- A valve body needs its side connection to a vacuum line: ISO 2861, size KF50.
- Datum: the sealing face, z = 0, with z running toward the valve.
- Centring ring: sits in a recess 52.2 mm across and 2.5 deep, and its O-ring seals on the face outside that.
- Clamp: closes round a 75 mm rim and pulls on a 15° cone that starts 3 mm behind the face.
- Valve body: a drawn neck, 54 mm outside and 50 inside, butt welded on at z = 26.
- Carries the clamp's pull, room pressure outside, and the weight of a valve of up to 4 kg hanging from the line.
- Air and nitrogen, 1e-8 mbar to 1.2 bar absolute, 150 °C bake.
- Yearly need: 2,000.

Almost every face here belongs to the clamp, the ring or the weld, so the choice left is how to make them as one sound piece. I turn flange and neck together from 304 hollow bar. A separate flange would put a weld close to the sealing face; here the only weld is 26 mm behind it.

The 15° cone runs from the 75 mm rim down to the 54 mm neck, which it meets at 3 + 10.5 x tan 15° = 5.8 mm. That leaves 20 mm of plain neck for the clamp and the weld tooling. The neck's wall is 2 mm, like the part it joins, so both edges melt evenly.

The bore is a straight 50 mm behind the recess. The edges of rim, recess and bore are broken 0.3 mm so that they do not cut gloves or the ring.

CAD program (FreeCAD, mm):

```python
"""Side port."""

import FreeCAD as App
import Part
from FreeCAD import Vector
from math import radians, tan

EDGE = 0.3  # usual edge break
KF_D, KF_RIM, KF_TAPER = 75, 3, 15
KF_RECESS_D, KF_RECESS = 52.2, 2.5
LEG = 70  # main axis of the valve body to the sealing face
BORE, WALL = 50, 2
NECK_D = BORE + 2 * WALL
KF_ROOT = KF_RIM + (KF_D - NECK_D) / 2 * tan(radians(KF_TAPER))
COLLAR_X = 44
STUB_L = LEG - COLLAR_X


def rims(piece, *places):
    """The round edges at each (diameter, z)."""
    return [e for e in piece.Edges if isinstance(e.Curve, Part.Circle) for d, z in places
            if abs(2 * e.Curve.Radius - d) < 0.01 and (e.Curve.Center - Vector(0, 0, z)).Length < 0.01]


length = STUB_L

profile = [
    (KF_RECESS_D / 2, 0),
    (KF_D / 2, 0),
    (KF_D / 2, KF_RIM),
    (NECK_D / 2, KF_ROOT),
    (NECK_D / 2, length),
    (BORE / 2, length),
    (BORE / 2, KF_RECESS),
    (KF_RECESS_D / 2, KF_RECESS),
]
points = [Vector(x, 0, z) for x, z in profile]
face = Part.Face(Part.makePolygon(points + points[:1]))
stub = face.revolve(Vector(0, 0, 0), Vector(0, 0, 1), 360)
stub = stub.makeChamfer(EDGE, rims(stub, (KF_D, 0), (KF_D, KF_RIM), (KF_RECESS_D, 0), (BORE, KF_RECESS)))

result = stub
Part.show(result)
```
